- Three of these tie the long sides of a hexagonal welded base together at its centre.
- Datum: the centre of the base. The arms leave it 120° apart.
- Each runs out to the flat inner face of a side rail, 374 mm away and square to the arm. The rail is mild steel tube, 80 mm high, with a 2 mm wall and its long edges rounded to 5 mm.
- Top and bottom must stay within the rail's height.
- Load: a knock of 2 kN on the middle of a rail, for instance from a pallet truck.
- The whole base is heated for stress relief, and the rail has a 6 mm vent hole 25 mm above its mid height, inside the arm's outline.
- 120 pieces a year; the base must stay light.

A welded joint to mild steel tube calls for the same stock: S235, 80 x 40 mm with a 2 mm wall. The knock gives about 2,000 / 450 = 4 MPa along the arm, so strength doesn't ask for more.

The full 80 mm height lets the weld run up the whole face of the side rail, which then can't twist about a narrow joint.

The inner end is sawn to a point by two cuts, each 30° off square. Three such points fill the 360° at the centre, so the arms weld to each other without a hub plate. The outer end is square, and its side walls lie flat on the rail. Its top and bottom walls face the rail's rounded edges and stand 1 to 5 mm off them, so the weld must fill that groove. The tube needs no hole of its own, since it breathes through its open end into the rail's vent.

The model, in CadQuery:

```python
"""Brace arm."""

import math
import cadquery as cq


def tan(degrees):
    return math.tan(math.radians(degrees))


TUBE_W, TUBE_H, TUBE_R = 40, 80, 5
TUBE_WALL = 2
SIDE_R = 414
MITRE = 30
BRACE_L = SIDE_R - TUBE_W


def rounded_bar(width, height, corner):
    return (
        cq.Workplane("YZ")
        .rect(width, height)
        .extrude(BRACE_L)
        .edges("|X")
        .fillet(corner)
    )


tube = rounded_bar(TUBE_W, TUBE_H, TUBE_R).cut(
    rounded_bar(TUBE_W - 2 * TUBE_WALL, TUBE_H - 2 * TUBE_WALL, TUBE_R - TUBE_WALL)
)

# plan outline with the double mitre, pointed at the origin
mitred = (
    cq.Workplane("XY")
    .polyline([
        (0, 0),
        (TUBE_W * tan(MITRE), -TUBE_W),
        (SIDE_R, -TUBE_W),
        (SIDE_R, TUBE_W),
        (TUBE_W * tan(MITRE), TUBE_W),
    ])
    .close()
    .extrude(TUBE_H, both=True)
)

result = tube.intersect(mitred)
```
